Behind the encoder of a sealed welding actuator sits a removable cover. Its front face and the actuator's axis are the datum.

Requirements:
- Close a housing 111.3 mm square, corner radius 8, whose opening is 101 mm square with 29 mm corners.
- Seal with a flat 1 mm rubber gasket, to be squeezed to 0.8 mm, against hose water (IP65).
- Use four M5 cap screws at ±47, ±47 mm; heads must not stand out behind.
- Clear the encoder, which reaches 7 mm behind the datum, and its wiring.
- Carry a membrane vent, thread M12 x 1, 35 mm below the axis, because the moving rod changes the air volume inside.
- Depth behind the datum: 25 mm at most.
- It will be dropped and leaned on in rental use. 600 a year.

The gasket decides the shape. Between screws 94 mm apart a thin plate bows and leaves the rubber slack, so this cover is a shallow box: 19.5 mm deep, with walls 7.15 mm thick standing behind the gasket. I mill it from 6061-T6.

A rim 1.1 mm wide and 0.8 mm high runs inside the gasket. The screws pull it down metal on metal, which sets the squeeze at 20% and stops anyone crushing the rubber. A lip 100.8 mm square and 3 mm high finds the opening.

The pocket goes 15.5 mm deep and leaves 8.5 mm behind the encoder. Its floor is 4 mm, which gives the vent four turns of thread. The screw heads sit in 10 mm counterbores 5.5 mm deep, so a 5 mm head lies just under the surface.

The vent's plastic cap is 6 mm high. On the rear face it would make the depth 25.5 mm, 0.5 mm too much, and a drop could break it off and let water in. So the vent is sunk 6.5 mm, in a slot 24 mm wide that runs out at the lower edge so that water drains. The cap lies 0.5 mm under the rear face, and the depth stays 19.5 mm. The pocket's floor rises by 6.5 mm over the slot and 4 mm round it, which keeps the four turns of thread and leaves 2 mm behind the encoder there. The vent's 6 mm thread stands 2 mm through that floor, level with the encoder's back, but passes 7 mm below it.

The slot leaves the lower wall 13 mm deep midway between its screws. If the rubber pushes with 15 N/mm, that wall and the floor beside it bow about 0.07 mm there instead of 0.03 mm, so the rubber is still squeezed by 13%.

The part in CadQuery (millimetres):

```python
"""Smooth cover."""

import cadquery as cq


def corners(x, y, centre=(0, 0)):
    return [(centre[0] + i * x, centre[1] + j * y) for i, j in ((1, 1), (-1, 1), (-1, -1), (1, -1))]


WIDTH = 111.3
EDGE = 0.5  # edge break and lead-in
CLEAR = {3: 3.4, 4: 4.5, 5: 5.5, 6: 6.6, 8: 9}
GASKET_GAP = 0.8
ROOM, ROOM_R = 101, 29  # the housing's opening
LIP, LIP_R, LIP_H = ROOM - 0.2, ROOM_R - 0.1, 3  # pilot lip that enters it
WELL, WELL_R = 97, 27  # inside of the lip, and the pocket
LAND = 1
COVER_SCREW = 5
COVER_HOLES = corners(47, 47)
VENT = 12
VENT_PLACE = (0, -35)
SMOOTH_R = 8
SMOOTH_COVER_T = 19.5
COVER_FLOOR, COVER_BORE_D, COVER_BORE_DEEP = 4, 10, 5.5
VENT_SUNK, VENT_SLOT_W, VENT_SLOT_L = 6.5, 24, 30  # the vent's cap lies in a slot that runs out past the lower edge
VENT_SLOT_PLACE = (VENT_PLACE[0], VENT_PLACE[1] - VENT_SLOT_L / 2)
RAISED_W, RAISED_R = VENT_SLOT_W + 2 * 4, 4  # the pocket's floor is raised over the slot and 4 round it; the cutter's radius at the wall


def rounded(z, height, side=WIDTH, radius=SMOOTH_R):
    return (
        cq.Workplane("XY", origin=(0, 0, z))
        .rect(side, side)
        .extrude(height)
        .edges("|Z")
        .fillet(radius)
    )


def vent_slot(z, height, width):
    return (
        cq.Workplane("XY", origin=(0, 0, z))
        .center(*VENT_SLOT_PLACE)
        .slot2D(VENT_SLOT_L + width, width, 90)
        .extrude(height)
    )


raised_floor = COVER_FLOOR + VENT_SUNK - SMOOTH_COVER_T

body = rounded(-SMOOTH_COVER_T, SMOOTH_COVER_T).faces("<Z or >Z").edges().chamfer(EDGE)
land = rounded(0, GASKET_GAP, ROOM + 2 * LAND, ROOM_R + LAND)
lip = rounded(0, LIP_H, LIP, LIP_R).faces(">Z").edges().chamfer(EDGE)

lid = (
    body.union(land)
    .union(lip)
    .cut(rounded(raised_floor, SMOOTH_COVER_T + LIP_H, WELL, WELL_R))  # the pocket as deep as the raised floor
    .faces("<Z")
    .workplane(origin=(0, 0, 0))
    .pushPoints(COVER_HOLES)
    .cboreHole(CLEAR[COVER_SCREW], COVER_BORE_D, COVER_BORE_DEEP)
)
lid = lid.cut(cq.Workplane("XY").center(*VENT_PLACE).circle(VENT / 2).extrude(-SMOOTH_COVER_T))

# the rest of the pocket, round the raised floor
pocket = (
    rounded(raised_floor - VENT_SUNK, VENT_SUNK, WELL, WELL_R)
    .cut(vent_slot(raised_floor - VENT_SUNK, VENT_SUNK, RAISED_W))
    .edges("|Z")
    .filter(lambda e: e.Center().y < 1 - WELL / 2 and abs(e.Center().x) < RAISED_W / 2 + 1)
    .fillet(RAISED_R)
)
lid = lid.cut(pocket)

# the vent's slot
result = lid.cut(vent_slot(-SMOOTH_COVER_T, VENT_SUNK, VENT_SLOT_W))
```
